Needed: the middle housing of a 60 mm servo motor, 100,000 a year. It holds the wound core, takes its torque and carries its heat away. Depths run from the front joint face.

- Core: a ring of twelve steel segments, 56.08 mm outside, 35 mm long, front face at 3.4 mm. It must stay tight from −20 to 95 °C at 4.46 N m.
- One lug, 2 mm wide, stands 1.5 to 3.5 mm in front of the core and reaches a radius of 27.2 mm. It must set the core's angle, at 75° from a flat's centre line. Eleven more lugs, at 30° steps, must pass freely.
- End brackets: joint faces 37 mm apart; each has a 58 H7 register, 2.78 mm deep, with a 56 × 1 O-ring at its bottom
- Four M3 screws pass through, 31.5 mm from the axis and 31.4° from the flats' centre lines
- M5 heads, 8.5 mm wide, pass along the body at 45°, 35 mm from the axis
- Outline within the 60 mm square flange

The section is the same from end to end, so it is extruded in 6063-T6, which also conducts heat well. It is a cross: the arms' corners hold the M3 screws, and R6.5 reliefs let the M5 heads pass.

The bore is 56.00 mm, shrunk on the core with 0.08 mm. At 95 °C aluminium has outgrown steel by 56 × 11.4 × 10⁻⁶ × 75 = 0.05 mm, so 0.03 mm is left. At −20 °C the grip rises to 0.106 mm, a mean hoop stress of about 130 MPa if the frame takes all of it. The wall is uneven and stretches like an even one of about 3.2 mm, so the 2 mm walls at the flats carry 3.2 / 2 = 1.6 times the mean, 208 MPa. The core gives way by about a quarter of the grip, which leaves about 156 MPa there, just under the 170 MPa proof stress of 6063-T6.

In front the bore stays as extruded, 55.2 mm. The step stops the core, and two ribs 2.2 mm apart take the lug.

The 2 mm spigots are turned to 57.97 mm in front and 57.92 mm behind, because shrinking swells them by 0.01 and 0.06 mm. Both then fit the 58 mm registers and leave 0.78 mm for the O-ring cord.

CAD program (build123d, mm):

```python
"""Stator frame. z = 0 is the front joint face, and Z runs to the rear. Sizes ending in _AT count from the motor's mounting face, 10.5 in front of it."""

import math
from build123d import *

FLAT = 30  # half of the flange's square
ARM, ARM_R, RELIEF_R = 19.5, 1.5, 6.5  # the body is a cross: half width of an arm, its edge radius, the relief behind each mounting hole
FRAME_AT = 10.5
FRAME_LEN = 37
REAR_AT = FRAME_AT + FRAME_LEN
SPIGOT_D, SPIGOT_PLAY, SPIGOT_LEN = 58, 0.02, 2  # the frame's ends enter both brackets
SWELL = (0.01, 0.06)  # the front and the rear spigot grow by this when the frame is shrunk on the core, and are turned so much smaller
SPIGOTS = [round(SPIGOT_D - SPIGOT_PLAY - swell, 2) for swell in SWELL]
TIE_R = 31.5
TIE_ANGLE = 31.4
CLEAR = {2: 2.4, 3: 3.4}  # clearance holes
CORE_AT = 13.9
CORE_DEEP = round(REAR_AT + SPIGOT_LEN - CORE_AT, 2)
CORE_D = 56
DRAWN_D = 55.2
CLOCK_W = 2
CLOCK_PLAY = 0.2
CLOCK_ANGLE, CLOCK_RIB_W, CLOCK_RIB_R = 75, 1.6, 26.3
COVER_SCREW, NOTCH_R = (16, 26.5), 3.4  # for a notched section only; the frame has no notches


def polar(r, angle):
    return r * math.cos(math.radians(angle)), r * math.sin(math.radians(angle))


def quarters(x, y):
    return [(x, y), (-y, x), (-x, -y), (y, -x)]


TIES = quarters(*polar(TIE_R, TIE_ANGLE))


def half_section(*points):
    """Half of a round piece, from corners (radius, z) or (radius, z, fillet)."""
    with BuildSketch(Plane.XZ) as section:
        Polygon(*[p[:2] for p in points], align=None)
        for r, z, radius in (p for p in points if len(p) == 3):
            fillet(section.vertices().sort_by_distance((r, z, 0))[0], radius)
    return section.sketch


def cross_sketch(z, less=0.0, notched=False):
    """The body's section at height z, smaller all round by less."""
    flat, arm = FLAT - less, ARM - less
    with BuildSketch(Plane.XY.offset(z)) as cross:
        Rectangle(2 * flat, 2 * arm)
        Rectangle(2 * arm, 2 * flat)
        fillet([v for v in cross.vertices() if max(abs(v.X), abs(v.Y)) < arm + 0.01], RELIEF_R + less)
        if notched:
            with PolarLocations(0, 4), Locations((COVER_SCREW[0] - NOTCH_R, COVER_SCREW[1] - NOTCH_R)):
                RectangleRounded(4 * NOTCH_R, 4 * NOTCH_R, NOTCH_R, align=Align.MIN, mode=Mode.SUBTRACT)
        tips = [v for v in cross.vertices() if max(abs(v.X), abs(v.Y)) > flat - 0.01]
        fillet(tips, ARM_R - less)
    return cross.sketch


def drawn_bore():
    """The frame's bore as extruded, with the two ribs that key the core."""
    with BuildSketch() as bore:
        Circle(DRAWN_D / 2)
        with PolarLocations(CLOCK_RIB_R, 1, CLOCK_ANGLE), GridLocations(0, CLOCK_W + CLOCK_PLAY + CLOCK_RIB_W, 1, 2):
            RectangleRounded(2 * CLOCK_RIB_W, CLOCK_RIB_W, 0.5, align=(Align.MIN, Align.CENTER), mode=Mode.SUBTRACT)
    return bore.sketch


front, rear = (d / 2 for d in SPIGOTS)
bore, end = CORE_D / 2, FRAME_LEN + SPIGOT_LEN
with BuildPart() as frame:
    extrude(cross_sketch(0), amount=FRAME_LEN)
    revolve(half_section((0, -SPIGOT_LEN), (front - 0.2, -SPIGOT_LEN), (front, 0.2 - SPIGOT_LEN), (front, 0), (rear, FRAME_LEN), (rear, end - 0.2), (rear - 0.2, end), (0, end)), Axis.Z)
    extrude(drawn_bore(), amount=end, both=True, mode=Mode.SUBTRACT)
    revolve(half_section((0, end - CORE_DEEP), (bore, end - CORE_DEEP), (bore, end - 0.5), (bore + 0.15, end), (0, end)), Axis.Z, mode=Mode.SUBTRACT)
    with Locations(*TIES):
        Hole(CLEAR[3] / 2)

result = frame.part
```
